The shock absorbers of a tracked carrier swing on their bolts as the wheels move. Something has to sit in each shock's eye, so that the bolt can be tight while the eye stays free.

- Eye: 14 mm bore, 23 mm wide.
- Bolt: M8, tightened to about 12.5 kN.
- Neighbours: a flat face at each end, which the bolt draws against this part. At one mounting those faces are fixed 24.2 mm apart, and it must slip in between them.
- Load: up to 1.2 kN across the eye when the spring is fully in.
- Motion: about 15 degrees back and forth, with dirt and water about.
- Quantity: 20 per machine, 4,000 a year.

The bolt must clamp this sleeve and not the eye, so the sleeve is 24 mm long: 1 mm more than the eye, and 0.2 mm less than the tightest mounting.

Its outside is 13.95 mm, which leaves 0.05 mm for the eye to turn. The bearing pressure is low, 1,200 / (13.95 x 23) = 3.7 MPa, but dirt gets in, so I use C45, which wears better than mild steel. An 8.5 mm bore clears the bolt.

Clamping loads the ends. Inside the 0.3 mm chamfers there are 83 mm², so 12.5 kN gives 150 MPa, which C45 carries. The sleeve is turned and drilled from 15 mm bar, parted and faced to length, then zinc plated against rust.

The model, in CadQuery:

```python
"""Eye sleeve."""

import cadquery as cq

BOLT_HOLE = 8.5
FLANGED_BUSH_BORE = 14
SLEEVE_PLAY, SLEEVE_EDGE = 0.05, 0.3
EYE_L = 24
SLEEVE_D = FLANGED_BUSH_BORE - SLEEVE_PLAY

result = (
    cq.Workplane("XY")
    .circle(SLEEVE_D / 2)
    .extrude(EYE_L)
    .faces("<Z or >Z")
    .edges()
    .chamfer(SLEEVE_EDGE)
    .faces(">Z")
    .workplane()
    .hole(BOLT_HOLE)
)
```
